- Upper half of a small quadcopter's waisted body; joins the lid to the waist and encloses wiring.
- Datum: centre of the waist, z up.
- Lid: 56 mm square rim with 2.5 mm corners at z = 28.9. Its four bosses, 3.1 mm across with pilots for 1.4 x 5 mm screws (2.7 mm heads), end at z = 27.4, at (-4, -23) and its quarter turns.
- Circuit board under the lid: 40 mm square, centred on the axis, from z = 25.9 to 26.7.
- Light ring: 21 mm square, top at z = 0.8, with an 18.4 mm square sleeve up to z = 2.2.
- Light board: top face at z = -0.4, 1.6 mm holes at (5.2, 5.2) and (-5.2, -5.2). 1.4 mm screws come up through them to z = 4.4 and clamp the lower body.
- Through the waist: two 1.2 mm and three 0.6 mm wires, threaded in with the housings on their ends, up to 6.4 x 3.2 mm, and the light board's plug of 4.3 x 2.8 mm on two more 0.6 mm wires.
- Outside, folded rotors come close: a hub end 11.3 mm from the axis at z = 0.6, wing rims at 28.2 mm.
- Electronics inside need air. Made 100,000 times a year.

The folded rotors set the outline: 21 mm at the waist, where the hub passes with about 0.7 mm to spare, and 56 mm at the lid. One arc per face, 31.3 mm in radius, joins the two. It widens all the way, so the ABS shell draws straight off over the waist without slides.

- The wall is 0.9 mm, for mass. Ten shallow flutes on each face fade out before the vents.
- Four vent slots per face, 1.1 mm wide, are cut along the draw.
- A 1.2 mm deck closes the waist. Its 18.6 mm recess centres the light ring, and a 19 x 6 mm diagonal slot passes wires and housings between two screw bosses.
- Four wells, 2.9 mm at the seat, take the screw heads. A 0.8 mm deep recess above each seat fits over the lid's boss and locates the shell.

The model, in CadQuery:

```python
"""Upper flare."""

import math
import cadquery as cq

WALL = 1.0
DRAFT, PIN_DRAFT = 1.0, 0.6
SIDES = (0, 90, 180, 270)
HEIGHT = 72
PANEL = 56
LAND = 0.8
CORNER = 2.5
PILOT, CLEARANCE, BOSS, WELL, COLUMN, SPIGOT = 1.12, 1.6, 3.3, 2.9, 5.5, 0.8
LEAD_IN = 0.3
PLAY = 0.1
CAP_BOSS_END = 8
CAP_SCREW = (-4, -23)  # and its quarter turns
WAIST, WAIST_Z, FLARE_H, FLARE_WALL = 21, 36.6, 28.1, 0.9
FLARE_R = (FLARE_H ** 2 + ((PANEL - WAIST) / 2) ** 2) / (PANEL - WAIST)
RIM = FLARE_H + LAND
FLUTES, FLUTE_FAN, FLUTE_R = 10, 0.15, 0.6
FLUTE_DEPTHS = ((0, 0.23), (10, 0.23), (20, -0.03))
VENT, VENT_FANS, VENT_FROM, VENT_TO = 1.1, (0.33, 0.54), 18.2, 21.1
BAND_H = 1.6
SLEEVE = 18.4
DECK = 2.4
DECK_TOP = 3.6
WAIST_SCREW, WAIST_BOSS_END, WIRE_WAY = 5.2, 5.6, (19, 6)
LIGHT_TOP = 36.2


def pinwheel(x, y):
    return [(x, y), (-y, x), (-x, -y), (y, -x)]


def squares(rows, ruled=True):
    """A solid through rounded squares: height, side, corner radius."""
    sections = [
        cq.Sketch().rect(side, side).vertices().fillet(radius).moved(cq.Location((0, 0, z)))
        for z, side, radius in rows
    ]
    return cq.Workplane().placeSketch(*sections).loft(ruled=ruled)


def turned(places, profile):
    """The same turned shape at each place, from its profile in radius and height."""
    shape = cq.Workplane("XZ").polyline(profile).close().revolve(360, (0, 0), (0, 1)).val()
    return cq.Workplane(obj=cq.Compound.makeCompound(
        [shape.moved(cq.Location((x, y, 0))) for x, y in places]
    ))


def posts(places, d, start, end, taper=DRAFT):
    """Round bosses or core pins, d across at their root."""
    narrowing = abs(end - start) * math.tan(math.radians(taper))
    return turned(places, [(0, start), (d / 2, start), (d / 2 - narrowing, end), (0, end)])


def pilots(places, mouth, end, d=PILOT, lead=LEAD_IN):
    """Holes along z with a lead-in at their mouth. Those for screws have draft; the recesses for the lid's bosses have none."""
    way = math.copysign(1, end - mouth)
    narrowing = abs(end - mouth) * math.tan(math.radians(PIN_DRAFT)) * (d == PILOT)
    return turned(places, [
        (0, mouth), (d / 2 + lead, mouth), (d / 2, mouth + way * lead), (d / 2 - narrowing, end), (0, end),
    ])


def block(side, start, end, radius, taper=DRAFT):
    """A drafted block or pocket, of that size at its root."""
    inset = abs(end - start) * math.tan(math.radians(taper))
    return squares([(start, side, radius), (end, side - 2 * inset, radius - inset)])


def all_round(shapes):
    return cq.Workplane(obj=cq.Compound.makeCompound(
        [shape.rotate((0, 0, 0), (0, 0, 1), turn) for shape in shapes for turn in SIDES]
    ))


def half_width(z, wall=0):
    """Half the hourglass's width at a distance z from the waist, outside or a wall further in."""
    return WAIST / 2 + FLARE_R - math.sqrt((FLARE_R + wall) ** 2 - z ** 2)


def hourglass(wall, start, end):
    """One half of the hourglass as a solid, widening toward +z."""
    first, last = (math.asin(z / (FLARE_R + wall)) for z in (start, end))
    heights = [(FLARE_R + wall) * math.sin(first + (last - first) * k / 8) for k in range(9)]
    return squares([(z, 2 * half_width(z, wall), CORNER - wall) for z in heights], ruled=False)


def flute(fan):
    """A groove on the front face that fans out with it and fades before the vents."""
    centres = []
    for z, depth in FLUTE_DEPTHS:
        inward = (FLUTE_R - depth) / FLARE_R
        y = -half_width(z) + (half_width(z) - WAIST / 2 - FLARE_R) * inward
        centres.append(cq.Vector(fan * half_width(z), y, z - z * inward))
    path = cq.Edge.makeThreePointArc(*centres)
    along = path.tangentAt(0)
    start = cq.Plane(origin=centres[0], xDir=along.cross(cq.Vector(1, 0, 0)), normal=along)
    return cq.Workplane(start).circle(FLUTE_R).sweep(path).val()


def vent(fan):
    middle, length = (VENT_FROM + VENT_TO) / 2, (VENT_TO - VENT_FROM) * math.hypot(1, fan)
    return (
        cq.Workplane()
        .pushPoints([(fan * middle, -middle)])
        .slot2D(length, VENT, 90 + math.degrees(math.atan(fan)))
        .extrude(RIM)
        .val()
    )


def flare():
    """The bare shell, with flutes, vents and the deck at the waist. Origin: the middle of the waist."""
    return (
        hourglass(0, BAND_H / 2, FLARE_H)
        .union(block(PANEL, FLARE_H, RIM, CORNER, taper=0))
        .cut(hourglass(FLARE_WALL, DECK_TOP, RIM + 0.2))
        .cut(block(SLEEVE + 2 * PLAY, 0, DECK, CORNER - FLARE_WALL))
        .cut(all_round([vent(side * fan) for side in (-1, 1) for fan in VENT_FANS]))
        .cut(all_round([flute(FLUTE_FAN * (k - (FLUTES - 1) / 2)) for k in range(FLUTES)]))
    )


def wire_way(turn):
    return cq.Workplane().slot2D(*WIRE_WAY, turn).extrude(DECK_TOP + WALL)


def make_upper_flare():
    """Upper half of the hourglass, with four screw wells under the cap and two bosses at the waist."""
    seat, board = HEIGHT - CAP_BOSS_END - WAIST_Z, LIGHT_TOP - WAIST_Z
    waist = [(WAIST_SCREW, WAIST_SCREW), (-WAIST_SCREW, -WAIST_SCREW)]
    cap = pinwheel(*CAP_SCREW)
    part = (
        flare()
        .cut(wire_way(-45))
        .union(posts(waist, BOSS, DECK, board))
        .union(posts(waist, BOSS, DECK_TOP, WAIST_BOSS_END))
        .cut(pilots(waist, board, WAIST_BOSS_END))
    )
    # screw wells
    columns = posts(cap, COLUMN, seat + SPIGOT, FLARE_H / 2, -DRAFT)
    return (
        part
        .union(columns.intersect(hourglass(FLARE_WALL / 2, DECK, RIM)))
        .cut(posts(cap, WELL, seat - WALL, FLARE_H / 2, -DRAFT))
        .cut(pilots(cap, seat + SPIGOT, seat, BOSS, LEAD_IN / 2))
        .cut(posts(cap, CLEARANCE, seat, seat - WALL, 0))
    )


result = make_upper_flare()
```
